Three exhaust ports of a vacuum pump need a one-way flap that opens with each cell of gas and shuts by its own spring.
- Datum: the line through the port centres, on the flat iron seat. Ports are 8 mm in diameter, at 0 and ±16 mm along it.
- Two M4 screws clamp the flap, 27 mm behind the line and at ±8 mm.
- A rigid stop lies on top. It is flat up to 18 mm behind the line, then curves away at 72 mm radius through 9°, and allows 2 mm of lift at the ports.
- Room in the seat's well: 52 mm wide, from 35 mm behind the line to 9 mm ahead of it.
- It opens 144 times a second, in oil near 80 °C. When shut it holds up to 1.6 bar.
- 3,000 a year.

At 144 openings a second this is a fatigue part, so I take spring steel and keep it thin. At 0.2 mm, rolling onto the stop bends it to 206,000 × 0.2 / (2 × 72) = 290 MPa. Double the thickness would double that. Shut, 1.6 bar over an 8 mm port stresses it to only about 80 MPa.

Each port gets its own 13 mm finger with a round tip, which laps the port by 2.5 mm all round. One common foot, 45 mm wide, joins the three, so two screws place them all.

The slots between the fingers end 20 mm behind the port line. That is 2 mm inside the flat of the stop, so their rounded ends are clamped and do not flex. The outline is laser cut, since 3,000 a year hardly pays for a press tool, and the edges are polished because cracks would start there.

CAD program (FreeCAD, mm):

```python
"""Reed."""

import FreeCAD as App
import Part
from FreeCAD import Vector

CLEAR_M4 = 4.5
OUTLET_X = (-16, 0, 16)
REED_T, REED_W, FINGER_W, REED_FOOT, REED_ROOT = 0.2, 45, 13, -33, -18  # from the outlets
REED_SCREWS = [(-8, -27), (8, -27)]


def finger(x):
    r = FINGER_W / 2
    foot_left, foot_right = Vector(x - r, REED_FOOT, 0), Vector(x + r, REED_FOOT, 0)
    left, tip, right = Vector(x - r, 0, 0), Vector(x, r, 0), Vector(x + r, 0, 0)
    outline = Part.Wire([
        Part.LineSegment(foot_left, foot_right).toShape(),
        Part.LineSegment(foot_right, right).toShape(),
        Part.Arc(right, tip, left).toShape(),
        Part.LineSegment(left, foot_left).toShape(),
    ])
    return Part.Face(outline).extrude(Vector(0, 0, REED_T))


reed = Part.makeBox(REED_W, REED_ROOT - REED_FOOT - 2, REED_T, Vector(-REED_W / 2, REED_FOOT, 0))
reed = reed.multiFuse([finger(x) for x in OUTLET_X]).removeSplitter()

# upright edges at the foot corners and the slot roots
corners = [e for e in reed.Edges
           if abs(e.Length - REED_T) < 1e-5 and e.CenterOfMass.y < REED_ROOT]
reed = reed.makeFillet(1.4, corners)

for x, y in REED_SCREWS:
    reed = reed.cut(Part.makeCylinder(CLEAR_M4 / 2, REED_T + 2, Vector(x, y, -1)))

result = reed
Part.show(result)
```
